Design the layer between a glass plate and the metal frame that carries it, in the screen unit of a resin printer. The glass supports an LCD and is 314 x 178 x 6 mm with 4 mm corners.

All sizes are centred on the glass, with heights from the frame's ledge. The ledge runs round a window of 302 x 169 mm with 4 mm corners, inside a recess of 316 x 180 mm. In the middle of one long side the ledge is missing for 48 mm, where a cable passes. Curing light at 405 nm fills the window, and nothing may reach into it.

The glass must not touch metal anywhere. It may stand up to 1 mm above the ledge, but should hardly sink when a stray part presses on it with 240 N. The unit gets warm. One per printer, 300 printers a year.

Glass on bare metal would rest on a few high spots and could crack there, so it needs something soft that evens out the ledge. Silicone stands warmth and stray 405 nm light.

The bed is a single closed frame, laser-cut from 0.5 mm sheet. Thin sheet evens out the ledge but gives little height to sink. Its outside is the glass outline, 314 x 178 mm, and its inside the window, 302 x 169 mm. That makes bands of 6 mm at the ends and 4.5 mm along the sides, with 1 mm free to the recess all round and nothing in the light.

Silicone adhesive on both faces of the bed keeps it and the glass in the middle; loose, either could slide 1 mm, the glass onto metal and the bed into the light.

The frame simply bridges the 48 mm gap, which keeps it in one piece for laying. There the strip hangs from the glass by its adhesive. About 4,640 mm² remains supported, so 240 N means 0.05 MPa on average.

The part in FreeCAD (millimetres):

```python
"""Glass bed, drawn in its place in the printer: the glass's middle is at x = 0, y = -28, and the frame's ledge at z = 263.3."""

import FreeCAD as App
import Part
from FreeCAD import Vector

PRINT_Y = -28  # middle of the glass
WINDOW = (302, 169)
SUPPORT_GLASS = (314, 178)
LEDGE_Z = 263.3
SUPPORT_Z = 263.8


def layer(size, zs, r):
    """A pad or pocket about the middle of the glass; its upright edges are rounded by r."""
    low, high = zs
    corner = Vector(-size[0] / 2, PRINT_Y - size[1] / 2, low)
    box = Part.makeBox(size[0], size[1], high - low, corner)
    upright = [e for e in box.Edges if abs(e.CenterOfMass.z - (low + high) / 2) < 1e-4]
    return box.makeFillet(r, upright)


bed = layer(SUPPORT_GLASS, (LEDGE_Z, SUPPORT_Z), 4)
bed = bed.cut(layer(WINDOW, (LEDGE_Z, SUPPORT_Z), 4))

result = bed
Part.show(result)
```
